This is the catch on the lid over an aircraft's landing airbag. A servo arm holds it shut and swings 90° aside to let go. 60 a year.

Datum: the servo's axis, z toward the lid, x toward the lid's hinge, in mm.

- **Arm, shut:** aluminium, lies along x, 6.4 wide, from z = 13 to 16. Its tip reaches x = 27.2.
- **Rest:** a fixed ledge at z = 8.95, from x = 8.5 to 24 and 14 wide, supports the shut catch.
- **Lid:** 2 mm plastic. Its inner face is at z = 26.9 where x = 24, and rises 1 in 17 forward. Holes for two 2.2 x 6.5 tapping screws are at x = 24, y = ±9.

Suction pulls the lid outward with up to 20 N. The arm must find its way in even if the lid stands slightly high. If it jams, the aircraft lands without its cushion.

The catch is a C seen from the side: a pad on the lid, a back, and a tongue that the arm lies over. It is printed in PA12, which slides well against the metal arm and takes tapping screws.

- **Tongue:** from z = 9 to 12.5, so it rests on the ledge and leaves 0.5 mm under the arm. It is 18 mm wide. Both its sides slope down by 1.2 mm, and a lid that stands a little high is drawn in as the arm swings across.
- **Back:** starts at x = 28.5, 1.3 mm beyond the arm's tip, and is 4 mm thick.
- **Pad:** 28 mm wide and about 7 mm thick, following the lid's inner face. The screws bite 4.5 mm into 1.7 mm holes. It starts at z = 19.5, 3.5 mm clear of the arm.

With 20 N about 7.5 mm from the back, the tongue sees less than 10 MPa even if it is taken as 2.3 mm thick throughout.

The part in CadQuery (millimetres):

```python
"""Airbag keeper. The latch servo's arm swings up a ramp, in between its foot and the lid."""

import math
import cadquery as cq

LEFT, RIGHT = 1, -1
HULL_WALL = 2
DRAFT = 0.025
PLY = 6
HULL = [(92, 48, -76, 44, 2.2, 2, -10), (170, 58, -92, 50, 2.5, 2, -10), (250, 67, -87, 53, 2.7, 2.1, -10),
        (380, 80, -71, 58, 3, 2.7, -10), (550, 94, -76, 68, 3.3, 3, -10), (700, 100, -80, 73, 3.6, 3, -10),
        (1050, 100, -81, 85, 3.6, 3, -10), (1120, 100, -81, 86, 3.6, 3, -10), (1300, 95, -79, 79, 3.3, 2.9, -10),
        (1450, 89, -76, 77, 2.8, 2.6, -10), (1580, 83, -74, 76, 2.5, 2.4, -10)]
TAIL_JOINT = 380
LATCH_BACK = 12
LATCH_DEPTH = 27.5
LATCH_PLAY = 0.5
KEEPER_T = 3.5
KEEPER_SCREW = (24, 9)
LATCH_X = TAIL_JOINT + PLY + LATCH_BACK
ARM = 24
SERVO_ARM_Z = 14.5


def sin(degrees):
    return math.sin(math.radians(degrees))


def cos(degrees):
    return math.cos(math.radians(degrees))


def steps(start, end, count):
    return [start + (end - start) * k / count for k in range(count + 1)]


def both_sides(corners):
    """An outline from its half on the positive side of the first coordinate."""
    return [*corners, *((-a, b) for a, b in corners[::-1] if a)]


def glide(rows, x):
    """The row at x, on curves that pass through the rows and never overshoot them."""
    k = min(max(sum(row[0] <= x for row in rows) - 1, 0), len(rows) - 2)
    rate = lambda i, c: (rows[i + 1][c] - rows[i][c]) / (rows[i + 1][0] - rows[i][0])
    blend = lambda p, q: 2 * p * q / (p + q) if p * q > 0 else 0
    h = rows[k + 1][0] - rows[k][0]
    t, row = (x - rows[k][0]) / h, []
    for c in range(1, len(rows[0])):
        a, b, m = rows[k][c], rows[k + 1][c], rate(k, c)
        p, q = blend(rate(k - 1, c), m) if k else m, blend(m, rate(k + 1, c)) if k < len(rows) - 2 else m
        row.append(a + t * h * m if not 0 <= t <= 1 else
                   (1 + 2 * t) * (1 - t) ** 2 * a + t * (1 - t) ** 2 * h * p + t * t * (3 - 2 * t) * b + t * t * (t - 1) * h * q)
    return row


def on_row(row, x, angle):
    """A point of a section; the angle is 0 on the left, 90 at the crown and 270 at the keel."""
    half, keel, crown, above, below, mid = row
    n, high = (above, crown - mid) if sin(angle) >= 0 else (below, mid - keel)
    r = (abs(cos(angle)) ** n + abs(sin(angle)) ** n) ** (-1 / n)
    return cq.Vector(x, (half - DRAFT * high * r * abs(sin(angle))) * r * cos(angle), mid + high * r * sin(angle))


def skin_points(rows, x, angles):
    """Points of the skin at x, each with its outward normal."""
    here, aft, fore = (glide(rows, x + d) for d in (0, -0.5, 0.5))
    return [(on_row(here, x, a), (on_row(here, x, a + 0.01) - on_row(here, x, a - 0.01)).cross(on_row(fore, x + 0.5, a) - on_row(aft, x - 0.5, a)).normalized()) for a in angles]


def half_section(rows, x, inset):
    """The upper half of a section, that far inside the skin."""
    points = [p - cq.Vector(0, n.y, n.z) * (inset / (1 - n.x ** 2)) for p, n in skin_points(rows, x, steps(0.02, 179.98, 24))]
    half, *_, mid = glide(rows, x)
    half -= inset * math.hypot(1, glide(rows, x + 0.5)[0] - glide(rows, x - 0.5)[0])
    return [cq.Vector(x, half, mid), *points[1:-1], cq.Vector(x, -half, mid)]


def dome(rows, x0, x1, inset, step):
    """The upper half of a body."""
    wires = []
    for x in steps(x0, x1, max(round(abs(x1 - x0) / step), 3)):
        points = half_section(rows, x, inset)
        skin = cq.Edge.makeSpline(points, parameters=[float(k) for k in range(len(points))])
        wires.append(cq.Wire.assembleEdges([skin, cq.Edge.makeLine(points[-1], points[0])]))
    return cq.Solid.makeLoft(wires)


def on_skin(rows, x, y):
    """The point at y on the upper skin, with its outward normal."""
    row = glide(rows, x)
    low, high = 0, 180
    for _ in range(32):
        angle = (low + high) / 2
        low, high = (angle, high) if on_row(row, x, angle).y > y else (low, angle)
    return skin_points(rows, x, [angle])[0]


# On the latch servo's axis, under its ears
latch_place = on_skin(HULL, LATCH_X, 0)[0] - cq.Vector(0, 0, LATCH_DEPTH)

KEEPER_TOP = SERVO_ARM_Z - 1.5 - LATCH_PLAY

foot, back = KEEPER_TOP - KEEPER_T, ARM + 8.5
piece = (
    cq.Workplane("YZ", origin=(15, 0, 0))
    .polyline(both_sides([(9, foot), (9, KEEPER_TOP - 1.2), (5, KEEPER_TOP)]))
    .close()
    .extrude(back - 15)
)
piece = piece.union(
    cq.Workplane("XY", origin=(ARM + 4.5, 0, foot))
    .box(back - (ARM + 4.5), 18, 40 - foot, centered=(False, True, False))
)
piece = piece.union(
    cq.Workplane("XY", origin=(18, 0, LATCH_DEPTH - 8))
    .box(back - 18, 28, 40 - (LATCH_DEPTH - 8), centered=(False, True, False))
)

hull = dome(HULL, LATCH_X - 50, LATCH_X + 50, HULL_WALL + 0.1, step=20)
piece = piece.intersect(cq.Workplane(obj=hull.translate(latch_place * -1)))

for hand in (LEFT, RIGHT):
    at, normal = on_skin(HULL, LATCH_X + KEEPER_SCREW[0], hand * KEEPER_SCREW[1])
    screw = cq.Plane(origin=at - latch_place, normal=normal * -1)
    piece = piece.cut(cq.Workplane(screw).circle(1.7 / 2).extrude(10))

result = piece
```
